A fuse cap swings into this contact from the front, and a screw clamp joins it to the supply wire. Heights are from the middle of the cap's grip, depths forward from the contact's rear face.

- Current: 32 A continuous, in 40 °C air.
- Cap: 10.3 ±0.1 mm across, axis at depth 18.5 mm, leaning 15° forward.
- Grip: at least 4 N on each side of the cap. A steel wire clip adds about 3 N a side at the same depth.
- Chamber: 14.5 mm wide inside.
- Housing slots, 1.2 mm wide, hold the lower end at −6 mm and the upper end at +27.8 mm.
- Clamp: centred 4.2 mm to one side at +22.5 mm, 8 mm long, window 5.2 mm wide. It presses the wire on the rear face with 2,000 N, and the wire must not slip.
- 300,000 a year.

Any joint between grip and clamp would add heat, so the contact is one stamping of 1 mm electrolytic copper, silver plated.

Two jaws, each 5 mm wide, carry 32 / 10 = 3.2 A/mm². Forming each 0.5° closer than it sits gives about 0.15 mm of spring at the cap, or some 4 N. With the wire clip that makes about 7 N. The jaw ends flare 25° over 2 mm to lead the cap in.

The flat bar behind the jaws is 8.7 to 10.95 mm wide. A toe fits the lower slot. The bar narrows to 4.8 mm only inside the clamp, where three grooves 0.2 mm deep grip the wire. They leave 4.2 mm² of copper, or 7.6 A/mm², but there the clamped wire runs alongside and shares the current. The jaws are bent with a 0.8 mm inside radius.

CAD program (FreeCAD, mm):

```python
"""Upper contact. Jaws and tail in one piece of copper, as they sit on the cap, which comes in from the front.

The solid's Y is height from the middle of the grip, its Z depth forward from the rear face.
SCREW_Z, GRIPS, BAY_Z, TAIL_END and UPPER_JAW are heights from a level 9.1 mm below the middle of the grip.
"""

import math
import FreeCAD as App
import Part
from FreeCAD import Vector

PLAY = 0.25
SCREW_X = -4.2
SCREW_Z = 31.6
TAIL_W = 4.8
TAIL_END = 36.9
STRIP = 1
CAGE_L = 8
GRIP_L = 3
GRIP_W = 0.5
GRIPS = (SCREW_Z - 2.2, SCREW_Z, SCREW_Z + 2.2)
BAY_Z = (SCREW_Z - (CAGE_L + PLAY) / 2, SCREW_Z + (CAGE_L + PLAY) / 2)
CAP_D = 10.3
UPPER_JAW = 9.1
UPPER_JAW_L = 20.2
JAW_W = 5
JAW_R = 0.8
JAW_FLARE = 25
JAW_FLARE_L = 2
TOE = 3.5
JAW_X = (CAP_D + STRIP) / 2
BAR_X = CAP_D / 2 - JAW_R


def step(start, length, angle):
    """The point at a distance from start, leaning from the second axis toward the first."""
    return (start[0] + length * math.sin(math.radians(angle)),
            start[1] + length * math.cos(math.radians(angle)))


def bar_outline(jaw):
    """The flat part of a contact, from its toe to its tail's end, about the jaws' root; it is narrow only inside the cage."""
    way, edge = 1 if jaw > 0 else -1, JAW_W / 2
    neck, end = BAY_Z[0] - 0.15 - abs(jaw), TAIL_END - abs(jaw)
    x0, x1, toe = SCREW_X - TAIL_W / 2, SCREW_X + TAIL_W / 2, SCREW_X + 0.1
    points = [(toe, -edge - TOE), (BAR_X, -edge - TOE), (BAR_X, neck), (x1, neck), (x1, end), (x0, end),
              (x0, edge + STRIP), (-BAR_X, edge + STRIP), (-BAR_X, -edge), (toe, -edge)]
    return [(x, way * y) for x, y in points][::way]


def contact_bar(jaw):
    points = [Vector(x, y, 0) for x, y in bar_outline(jaw)]
    bar = Part.Face(Part.makePolygon(points + points[:1])).extrude(Vector(0, 0, STRIP))
    for x, y in grip_places(jaw):
        bar = bar.cut(Part.makeBox(GRIP_L, GRIP_W, 0.4, Vector(x - GRIP_L / 2, y - GRIP_W / 2, -0.2)))
    return bar


def grip_places(jaw):
    """Coined grooves in the tail grip the wire."""
    return [(SCREW_X, (z if jaw > 0 else -z) - jaw) for z in GRIPS]


def cross_edges(shape, corners):
    """The edges across the strip at these corners (x, z) and at their mirror images."""
    places = [Vector(side * x, 0, z) for x, z in corners for side in (1, -1)]
    return [e for e in shape.Edges if any(e.CenterOfMass.distanceToPoint(p) < 0.001 for p in places)]


def contact_jaws():
    """Bent strip, with JAW_R inside each bend."""
    half = STRIP / 2
    miter = half * math.tan(math.radians(JAW_FLARE / 2))
    tip = step((JAW_X, UPPER_JAW_L), JAW_FLARE_L, JAW_FLARE)

    root_out, root_in = (JAW_X + half, 0), (JAW_X - half, STRIP)
    bend_out, bend_in = (JAW_X + half, UPPER_JAW_L - miter), (JAW_X - half, UPPER_JAW_L + miter)
    tip_out, tip_in = step(tip, half, JAW_FLARE + 90), step(tip, -half, JAW_FLARE + 90)

    right = [root_out, bend_out, tip_out, tip_in, bend_in, root_in]
    outline = right + [(-x, z) for x, z in right[::-1]]
    points = [Vector(x, -JAW_W / 2, z) for x, z in outline]
    jaws = Part.Face(Part.makePolygon(points + points[:1])).extrude(Vector(0, JAW_W, 0))

    # the flare bends the other way, so its inside is on the jaw's outer face
    jaws = jaws.makeFillet(JAW_R, cross_edges(jaws, [root_in, bend_out]))
    return jaws.makeFillet(JAW_R + STRIP, cross_edges(jaws, [root_out, bend_in]))


result = contact_jaws().fuse(contact_bar(UPPER_JAW)).removeSplitter()
Part.show(result)
```
